If a user pulls too far, this piece must keep the piston in a throwaway dosing cylinder against about 30 N, and it is fitted by a push after the piston. From the cylinder's rim (27.2 mm outside, 24.6 mm bore, mouth eased to 25.3 mm) a groove 25.4 mm across lies 2.7 to 3.8 mm down with ramps on both sides; the 17 mm rod runs through the middle, the piston's top rises to 5.6 mm below the rim in use, and a fixed sleeve hangs 1.6 mm above it. The place is dry, and 15,000 are needed a year.

A snap ring fits by hand and needs no thread or glue. PP is springy enough for the hooks and cheap enough to throw away.

The ring is 1 mm thick, so it clears the sleeve above by 0.6 mm, and its 18 mm hole passes the rod. Four hooks reach 4.5 mm down, 1.1 mm short of the piston, with barbs 25.3 mm across that sit in the groove with 0.05 mm to spare a side. Gaps of 8 mm between them let each hook bend on its own.

Four ears, 6 mm wide, rest on the cylinder's rim. They stand over the gaps, so the upper tool half can reach down past the ring to the barbs and no slide is needed.

A pull on the hooks tends to twist the flat ring. A hub round the hole, 1 mm thick and 3 mm deep, stiffens it. It should hold at least 35 N, which is to be tested.

CAD program (build123d, mm):

```python
"""Retainer."""

from build123d import *

BORE = 24.6
CYLINDER_WALL = 1.3
ROD_D = 17
HOOK_DEPTH, HOOK, HOOK_GAP, RETAINER_HUB = 3.2, 0.4, 8, 3


def turn(profile, mode=Mode.ADD, plane=Plane.XZ):
    """Revolves (radius, height) points about the plane's y axis; a third number rounds that corner."""
    with BuildSketch(plane) as section:
        Polygon(*[point[:2] for point in profile], align=None)
        for r, z, corner in (point for point in profile if len(point) == 3):
            fillet(section.vertices().sort_by_distance((r, z))[0], corner)
    return revolve(section.sketch, Axis(plane.origin, plane.y_dir), mode=mode)


r, hole, h = BORE / 2 - 0.05, ROD_D / 2 + 0.5, 1
with BuildPart() as ring:
    turn([(hole, 0), (r - 1.15, 0), (r - 1, -HOOK_DEPTH - 1.3), (r - 0.1, -HOOK_DEPTH - 1.3), (r + HOOK, -HOOK_DEPTH - 0.3), (r + HOOK, 0.45 - HOOK_DEPTH), (r, 1.05 - HOOK_DEPTH),
          (r - 0.05, h), (hole, h)])
    with BuildSketch():  # gaps between four hooks
        with PolarLocations(r, 4):
            Rectangle(10, HOOK_GAP)
    extrude(amount=-6, taper=-1, mode=Mode.SUBTRACT)
    with BuildSketch():  # ears on the cylinder's rim
        with PolarLocations(r, 4):
            Rectangle(4, HOOK_GAP - 2)
        Circle(BORE / 2 + CYLINDER_WALL, mode=Mode.INTERSECT)
    extrude(amount=h)
    turn([(hole, 0), (hole + 0.05, -RETAINER_HUB), (hole + 1, -RETAINER_HUB), (hole + 1.05, 0)])  # the hub keeps the ring from twisting under its hooks

result = ring.part
```
